Job: pass a servo's torque to an arm joint that runs in its own bearings. The two axes never quite agree, and the servo must not feel the difference.

Datum is the joint's axis. On the servo's side is a hub 14 mm across, with four M2 threads below it at 4.5 mm radius on the x and y axes and two 2 mm dowels at (3.2, 3.2) and (-3.2, -3.2). On the arm's side are two M2.5 threads at (18.2, 6) and (-18.2, -6), under washers 6 mm across. Both seats are at one height. A dome leaves 5 mm above the seats at the axis, 2.8 at a radius of 21 and 2 at 23, screw heads included.

Peak torque is 3.4 N m in both directions. It should be stiff in torque and free of play, yet soft sideways, axially and in tilt. Quantity: 1,200 a year.

I want stiffness about one axis only, so the torque runs along thin struts that bend easily in every other way. A flat disc of 1 mm spring steel, 45 mm across, holds them all.

Two inner struts, 9.6 mm from the axis, join the hub's lugs to a frame. Two outer struts lie crosswise to them, 18.2 mm out and 13 long, and join the frame to pads at the arm's screws. One pair gives way in x, the other in y, and all four bend axially.

Each strut is 1.2 mm wide. At 3.4 N m an inner one carries 3.4 / (2 x 0.0096) = 177 N, or 148 MPa, and an outer one 78 MPa, both low for hard 301 strip.

Laser cutting makes the narrow slits without force on the struts. Their roots are rounded. The dowel holes are then reamed to 1.99 mm, since a cut edge is too rough to locate by.

The screws alone would not keep the disc free of play at peak torque. Four stainless M2 screws, at about 650 N each and a friction of 0.15, grip only to 4 x 650 x 0.15 x 0.0045 = 1.8 N m; beyond that a disc with holes of 2.02 mm would slip by the 0.02 mm round its dowels, or 0.25 degrees. Reamed to 1.99 H7, the holes are 2.000 mm at most and m6 dowels 2.002 at least, so the disc is pressed on and has no play on the hub.

Both pairs of holes must then have the same pitch. I ask the hub's designer to leave the hub's dowel holes at 1.9 mm, and one reamer goes through disc and hub, clamped together. The disc is pressed onto the dowels before the hub goes in, and the two stay a pair.

The model, in CadQuery:

```python
"""Flex disc. The inner struts join the hub's two lugs to a frame, and the outer struts the frame to two pads on the yoke arm.
z is the joint's axis, and the seats of hub and washers lie at z = 28."""

import math
import cadquery as cq

CLEAR = {2: 2.4, 2.5: 2.9, 3: 3.4, 4: 4.5, 5: 5.5, 6: 6.6}
PRESS = 0.01  # the dowel holes are reamed so much under the dowels' size, together with the hub's
HORN_D = 14
HORN_SCREWS, HORN_DOWELS = [(4.5, 0), (0, 4.5), (-4.5, 0), (0, -4.5)], [(3.2, 3.2), (-3.2, -3.2)]
ARM_RING = 45
ARM_TOP = 27.5
FLEX_T, FLEX_WASHER, STRUT_W, FLEX_GAP, STRUT_ROOT = 1, (2.7, 6, 0.5), 1.2, 1.2, 0.5
FLEX_Z = ARM_TOP + FLEX_WASHER[2]
INNER_STRUT, OUTER_STRUT, OUTER_STRUT_L, FLEX_LUG, FLEX_PAD = 9.6, 18.2, 13, 3.5, 3
FLEX_SCREWS = [(OUTER_STRUT, 6), (-OUTER_STRUT, -6)]
Z = cq.Vector(0, 0, 1)


def outline(corners):
    """A closed line of straights and arcs round counter-clockwise corners (x, y, radius)."""
    points, bends = [cq.Vector(x, y, 0) for x, y, _ in corners], []
    for k, (_, _, r) in enumerate(corners):
        a, b = (points[k] - points[k - 1]).normalized(), (points[(k + 1) % len(points)] - points[k]).normalized()
        turn = math.atan2(a.cross(b).z, a.dot(b))
        inward = Z.cross(a + b).normalized()
        tip = points[k]
        reach = r * math.tan(abs(turn) / 2)
        bends.append((tip - a * reach, tip + inward * math.copysign(r / math.cos(turn / 2) - r, turn), tip + b * reach))
    first = bends[0][0]
    line, at = cq.Workplane("XY", origin=(0, 0, FLEX_Z)).moveTo(first.x, first.y), first
    for start, middle, end in bends:
        if (start - at).Length > 1e-6:
            line = line.lineTo(start.x, start.y)
        if (end - start).Length > 1e-6:
            line = line.threePointArc((middle.x, middle.y), (end.x, end.y))
        at = end
    return line.close()


def flex_window():
    """The slit from behind one inner strut, round the hub's lug, to the inside of the other."""
    hub, gap, r, far, near = HORN_D / 2, FLEX_GAP, STRUT_ROOT, INNER_STRUT + STRUT_W / 2, INNER_STRUT - STRUT_W / 2
    lug = -hub - FLEX_LUG
    frame = [(hub + gap, far, r), (hub + gap, far + gap, r), (lug - gap, far + gap, 2), (lug - gap, FLEX_LUG, 2), (-hub - gap, 0, 2), (-hub - gap, -near, 1)]
    return [*frame, (hub, -near, 0.9), (hub, -hub, 0.9), (-hub, -hub, hub), (-hub, 0.5, 1), (lug, FLEX_LUG + 0.5, 1), (lug, far, 1)]


def flex_notch():
    """What is cut away round an outer strut and its pad."""
    (x, y), pad, gap, r, half = FLEX_SCREWS[0], FLEX_PAD, FLEX_GAP, STRUT_ROOT, STRUT_W / 2
    root, flank, bay = y - pad - OUTER_STRUT_L, x - half - gap, pad + gap
    strut = [(x - half, root, r), (x - half, y - pad, r), (x - pad, y - pad, 1.8), (x - pad, y + pad, pad), (x + pad, y + pad, pad), (x + pad, y - pad, 1.8), (x + half, y - pad, r), (x + half, root, r)]
    return [*strut, (ARM_RING, root, 0), (ARM_RING, y + bay, 0), (x - bay, y + bay, bay), (x - bay, y - bay, 2), (flank, y - bay - pad + half, 2), (flank, root, r)]


disc = cq.Workplane("XY", origin=(0, 0, FLEX_Z)).circle(ARM_RING / 2).extrude(FLEX_T)
for corners in (flex_window(), flex_notch()):
    opening = outline(corners).extrude(FLEX_T)
    disc = disc.cut(opening).cut(opening.rotate((0, 0, 0), (0, 0, 1), 180))
for d, spots in ((CLEAR[2.5], FLEX_SCREWS), (CLEAR[2], HORN_SCREWS), (2 - PRESS, HORN_DOWELS)):
    holes = cq.Workplane("XY", origin=(0, 0, FLEX_Z)).pushPoints(spots).circle(d / 2).extrude(FLEX_T)
    disc = disc.cut(holes)

result = disc
```
